Part of the steel leg inside a standing outdoor figure, from hip to knee. Make 60 a year.

In the leg's own plane, from the hip's centre, x forward, z up:

- Knee at (165, −195). There it is welded to the shin, a 40 × 40 × 3 mm square tube that runs on to (−30, −470).
- At the hip, its inner side is welded to a flange of 100 × 100 × 8 mm, centred on the hip, with two edges parallel to the line from hip to knee. Four M10 cap screws, with 16 mm heads, stand 72 mm apart each way; a straight key must reach them.
- Worst moments: 220 N m sideways from wind, and 130 N m fore and aft from the figure's weight.

The shin is 40 × 40 × 3 square tube, and the same section here gives a mitre whose walls meet all round. The leg turns by 75.6° at the knee, so the lower end is sawn at 37.8° from square.

If both moments peak at one corner, 350 N m on 4,800 mm³ gives 73 MPa. A 30 × 30 × 2 tube would see 188 MPa and leave little for the welds.

The upper end runs 45 mm past the hip and is cut square. It thus crosses nearly the whole flange, with about 95 mm of seam on each side. The tube's sides lie 20 mm from the middle and the screw heads start at 28 mm, which leaves 8 mm between them. The piece is 300 mm long on its centreline, in S235, painted with the leg.

The part in build123d (millimetres):

```python
"""Right thigh tube. It lies along x from the middle of its upper end, with the hip at x = 45; y points to the flange, and z forward and up."""

import math
from itertools import pairwise
from build123d import *

RIGHT, LEFT = -1, 1
SIDES = (RIGHT, LEFT)
X, Y, Z = Vector(1, 0, 0), Vector(0, 1, 0), Vector(0, 0, 1)
BOX_40, BOX_30, BOX_25, BOX_20 = ({"type": "box", "w": w, "h": w, "wall": wall, "r": 1.5 * wall} for w, wall in ((40, 3), (30, 2), (25, 2), (20, 2)))
HIP = (-70, 960)
LEG_Y, LEG_SPLAY = 165, 7
FLANGE_TOP = {RIGHT: 200, LEFT: 80}
POST = {RIGHT: [HIP, (95, 765), (-100, 490), (30, 290)], LEFT: [HIP, (-195, 620), (-530, 372)]}  # hip, knee, ankle, ball of the foot
POST_LAP = 45  # of the thigh tube past the hip


def spot(frame, *point):
    """A point of a frame, seen from outside it."""
    return (frame * Pos(Vector(*point))).position


def way_of(frame, way):
    return spot(frame, way) - frame.position


def xz(point, y=0):
    return Vector(point[0], y, point[1])


LEG = {s: Pos(0, s * LEG_Y, HIP[1]) * Rot(s * LEG_SPLAY, 0, 0) * Pos(0, 0, -HIP[1]) for s in SIDES}
POST_POINTS = {s: [*map(xz, POST[s]), Vector(POST[s][-1][0], 0, HIP[1] - (HIP[1] - FLANGE_TOP[s]) / math.cos(math.radians(LEG_SPLAY)))] for s in SIDES}


class Member:
    """A sawn length from a to b in a frame; cuts are the normals of its end faces, and across is the way of its width."""

    def __init__(self, section, frame, a, b, cuts=(None, None), across=Y):
        a, b = Vector(a), Vector(b)
        along = (b - a).normalized()
        own = Plane(a, x_dir=along, z_dir=along.cross(across)).location
        self.section, self.length, self.at = section, (b - a).length, frame * own
        self.cuts = [X if n is None else way_of(own.inverse(), n * math.copysign(1, n.dot(along))) for n in cuts]


def post(side):
    """The mitred tubes of a leg, from the hip down."""
    points = POST_POINTS[side]
    ways = [(b - a).normalized() for a, b in pairwise(points)]
    cuts = [None, *(a + b for a, b in pairwise(ways)), way_of(LEG[side].inverse(), Z)]
    points = [points[0] - ways[0] * POST_LAP, *points[1:]]
    return [Member(BOX_40, LEG[side], a, b, ends) for (a, b), ends in zip(pairwise(points), pairwise(cuts))]


POSTS = {s: post(s) for s in SIDES}


def sawn(section, length, cuts=(X, X)):
    """A length of stock along x, from 0."""
    with BuildPart() as bar:
        with BuildSketch(Plane.YZ.offset(-50)):
            if section["type"] == "round":
                Circle(section["d"] / 2)
            elif section["type"] == "rect":
                Rectangle(section["w"], section["h"])
            else:
                RectangleRounded(section["w"], section["h"], section["r"])
                offset(amount=-section["wall"], mode=Mode.SUBTRACT)
        extrude(amount=length + 100)
        split(bisect_by=Plane((0, 0, 0), z_dir=cuts[0]), keep=Keep.TOP)
        split(bisect_by=Plane((length, 0, 0), z_dir=cuts[1]), keep=Keep.BOTTOM)
    return bar.part


m = POSTS[RIGHT][0]

result = sawn(m.section, m.length, m.cuts)
```
